A patrol robot looks for drops in the floor ahead with two small distance sensors behind its front wall. Design the holder that aims one of them; both sides use the same part, 120 a year.

The datum is the inner face of the 3 mm ABS wall, at the centre of a 16 mm hole. The sensor is a plain barrel, 10 mm across and 14 long, with its lead at the back. Its axis must pass through the datum point, tilted 31 degrees down from the wall's normal and turned 12 degrees outward about that normal, so that the beam meets the floor in the tyre's track. Nothing may cut into its beam.

It must go in from behind and always end at the same depth. No more holes in the wall; a dark panel outside covers it and lets the beam through. The nearest neighbour, the seal along the wall's lower edge, is 32 mm from the hole's centre. The load is only the sensor's 4 g and the robot's shaking.

The angle is the whole job, so the tilt is built into the piece. Printing in PA12 powder makes a slanted tube on a flat flange without a tool, and 120 a year wouldn't pay for a mould with a slanted core.

The flange is 32 mm across and 3 thick. Round the 16 mm hole that leaves a ring 8 mm wide for bonding, so the wall needs no screws.

A plain round flange would set neither its turn nor its centre on the hole. Each degree of turn moves the beam's spot on the floor 9 mm sideways, and more than 1.5 mm off centre the wall can shade the beam. So the flange has a collar on its front, 15.6 mm outside, 13 inside and 2 high, that enters the hole and keeps it within 0.2 mm of the centre. Two notches in its rim, 2 mm wide, lie 12 degrees to either side of the way the beam leans. On both sides of the robot, the notch nearer the robot's middle is bonded straight below the hole's centre, on a line marked on the wall.

The tube is 16 mm outside. Its 10.3 mm bore takes the barrel from behind, and narrows to 8 mm after 14 mm. The sensor stops on that ledge, 5 mm short of the datum along its axis. A bead of sealant round its back holds it there, and can be cut free.

The 8 mm beam passage leaves through the wall at a slant. At the outer face its edge lies 6.5 mm from the hole's centre, inside the 8 mm radius, so the wall doesn't shade it. At the collar's end it lies 5.9 mm out, inside the collar's 6.5.

The part in OpenSCAD (millimetres):

```openscad
// Sensor holder. Bonded inside the shell, behind the front panel: it aims a far drop sensor

$fn = 96;
eps = 0.01;

WALL = 3;
FAR_DROP_TIP = 31;
FAR_DROP_TURN = 12;
HOLDER_FLANGE = 32;
HOLDER_DEPTH = 19;
HOLDER_COLLAR = [15.6, 13, 2];  // the collar enters the wall's 16 mm hole
HOLDER_NOTCH = 2;
DROP_SENSOR = [10, 14];

d = DROP_SENSOR[0];
length = DROP_SENSOR[1];
outside = HOLDER_COLLAR[0];
inside = HOLDER_COLLAR[1];
height = HOLDER_COLLAR[2];

module rod(d, z0, z1) {
    translate([0, 0, z0]) cylinder(d = d, h = z1 - z0);
}

// in its holder
module far_drop_seat() {
    rotate([FAR_DROP_TIP, 0, 0]) translate([0, 0, -HOLDER_DEPTH]) children();
}

module holder() {
    difference() {
        union() {
            rod(HOLDER_FLANGE, -WALL, eps);
            far_drop_seat() rod(d + 2 * WALL, 0, 2 * length);
        }
        far_drop_seat() {
            rod(d + 0.3, -eps, length);
            rod(d - 2, length - eps, 2 * length + eps);
        }
        // everything above the flange's face
        translate([-HOLDER_FLANGE, -HOLDER_FLANGE, 0])
            cube([2 * HOLDER_FLANGE, 2 * HOLDER_FLANGE, 2 * length]);
        // a notch for each side of the robot, bonded straight below the hole's centre
        for (turn = [-FAR_DROP_TURN, FAR_DROP_TURN])
            rotate([0, 0, turn]) translate([0, -HOLDER_FLANGE / 2, 0])
                rod(HOLDER_NOTCH, -WALL - eps, eps);
    }
    difference() {
        rod(outside, -eps, height);
        rod(inside, -2 * eps, height + eps);
    }
}

holder();
```
